- Frame of a servo motor: it holds the stator, joins two end shields and carries the power connector. Datum: front end on the axis, z rearward, y up.
- Shields: faces 171 mm apart; each has a 7 mm long 122 h6 spigot with an O-ring, and four M5 screws on a 136 mm circle, at 31.5° and every 90°.
- Stator: steel, 122.2 mm across, from z = 21 to 131. It passes on 38 N m, also at 110 °C. A 4 mm pin on top at z = 128.5 clocks it.
- Four M8 bolts with 16 mm washers, on a 145 mm circle at 45°, are tightened beside the housing.
- On top: connector base, 42.8 mm square, centred at z = 145, with M3 screws 30 mm apart and metal contact; lead bushing for a 14 mm hole at z = 151, flange 17 mm, grip 2.6 mm; M4 earth screw at x = 13, z = 141.5.
- Coolant splashes it. 6,000 a year.

Nearly everything runs along the axis, so I extrude 6063-T6, and the die also forms the M5 tapping holes. The tube is bored and painted, but stays bare under the connector for the earth path.

The section is four flats, 129 mm apart and 84 mm wide. Between them it falls back to a radius of 64.3 mm, because the M8 washers come in to 72.5 − 8 = 64.5 mm.

The bore is 122 mm. The stator's extra 0.2 mm is its grip: heat takes about 0.126 mm of it at 110 °C, and 0.074 mm stays. At 200 °C the bore opens by about 0.5 mm, so the housing drops over the stack. A step of 120.6 mm bore, left between z = 8 and 21, stops it.

At the middle of a flat the wall is 3.5 mm. A recess 1 mm deep brings it to 2.5 mm, within the bushing's grip. The top flat has fewer flutes, so that the connector's seal lies on a plain face.

The part in CadQuery (millimetres):

```python
"""Housing."""

import math
import cadquery as cq

LEAD_IN = 0.5
FLANGE_T = 13
FRAME_PCD, FRAME_ANGLE = 136, 31.5  # the M5 frame screws
SPIGOT_H = 7
HOUSING, HOUSING_FLAT, HOUSING_L = 129, 84, 171
FLUTES, FLUTE_W, FLUTE_DEEP = (20, 25.2, 30.4, 35.6), 2.8, 1.6
HOUSING_STEP_D = 120.6  # the stator stops on this step
FRAME_THREAD = 16
BASE_Z = 158
EARTH_AT = (13, BASE_Z - 3.5)
LEAD_HOLE, LEAD_HOLE_Z = 14, 164
GROMMET_D = 17
GROMMET_SUNK = 1
RECEPTACLE_PITCH = 30
STACK = 110
STACK_Z = 34
STATOR_D = 122
DOWEL_D = 4
DOWEL_Z = STACK_Z + STACK - 2.5
TAP_DRILL = {3: 2.5, 4: 3.3, 5: 4.2, 6: 5}


def polar(r, degrees):
    return r * math.cos(math.radians(degrees)), r * math.sin(math.radians(degrees))


FRAME_SCREWS = [polar(FRAME_PCD / 2, FRAME_ANGLE + 90 * k) for k in range(4)]
SPARE_PORTS = [(y, x) for x, y in FRAME_SCREWS]
RECEPTACLE_SCREWS = [(a * RECEPTACLE_PITCH / 2, b * RECEPTACLE_PITCH / 2) for a in (-1, 1) for b in (-1, 1)]


def half_section(points):
    """A half section through the axis from points (r, z)."""
    return cq.Workplane("XZ").polyline(points).close()


def housing_outline():
    """Four flats on a tube; between them the corners are free for the mounting bolts."""
    wide = cq.Workplane("XY").rect(HOUSING, HOUSING_FLAT).extrude(HOUSING_L).edges("|Z").fillet(3)
    tall = cq.Workplane("XY").rect(HOUSING_FLAT, HOUSING).extrude(HOUSING_L).edges("|Z").fillet(3)
    return (
        cq.Workplane("XY")
        .circle(HOUSING / 2 - 0.2)
        .extrude(HOUSING_L)
        .union(wide)
        .union(tall)
        .edges("|Z")
        .filter(lambda e: abs(math.hypot(e.Center().x, e.Center().y) - HOUSING / 2 + 0.2) < 0.01)
        .fillet(3)
    )


def housing_profile():
    profile = housing_outline()
    for k in range(4):
        flutes = FLUTES[1:] if k == 1 else FLUTES  # the top is plain under the connector's base
        cutter = (
            cq.Workplane("XY")
            .pushPoints([(HOUSING / 2, side * at) for at in flutes for side in (-1, 1)])
            .rect(2 * FLUTE_DEEP, FLUTE_W)
            .extrude(HOUSING_L)
            .edges("|Z")
            .fillet(0.8)
        )
        profile = profile.cut(cutter.rotate((0, 0, 0), (0, 0, 1), 90 * k))
    bore = cq.Workplane("XY").circle(HOUSING_STEP_D / 2).extrude(HOUSING_L)
    drills = cq.Workplane("XY").pushPoints(FRAME_SCREWS + SPARE_PORTS).circle(TAP_DRILL[5] / 2).extrude(HOUSING_L)
    return profile.cut(bore).cut(drills)


HOUSING_SEAT = SPIGOT_H + 1
BASE_SCREWS = [(x, BASE_Z - FLANGE_T + z) for x, z in RECEPTACLE_SCREWS]

r, step = STATOR_D / 2, STACK_Z - FLANGE_T
spigot_seat = half_section(
    [(0, 0), (r + LEAD_IN, 0), (r, 1.5), (r, HOUSING_SEAT), (0, HOUSING_SEAT)]
).revolve(360, (0, 0), (0, 1))
stator_bore = half_section(
    [(0, step), (r, step), (r, HOUSING_L - 1.5), (r + LEAD_IN, HOUSING_L), (0, HOUSING_L)]
).revolve(360, (0, 0), (0, 1))
housing = housing_profile().cut(spigot_seat).cut(stator_bore)

for z in (0, HOUSING_L - FRAME_THREAD):
    housing = housing.cut(
        cq.Workplane("XY", origin=(0, 0, z)).pushPoints(FRAME_SCREWS).circle(5 / 2).extrude(FRAME_THREAD)
    )

# holes in the top flat: places (x, z), diameter, depth
for places, diameter, depth in (
    ([(0, LEAD_HOLE_Z - FLANGE_T)], LEAD_HOLE, 8),
    ([(0, LEAD_HOLE_Z - FLANGE_T)], GROMMET_D + 2, GROMMET_SUNK),
    ([(0, DOWEL_Z - FLANGE_T)], DOWEL_D, 8),
    (BASE_SCREWS, 3, 8),
    ([(EARTH_AT[0], EARTH_AT[1] - FLANGE_T)], 4, 8),
):
    housing = housing.cut(
        cq.Workplane("XZ", origin=(0, HOUSING / 2, 0)).pushPoints(places).circle(diameter / 2).extrude(depth)
    )

result = housing
```
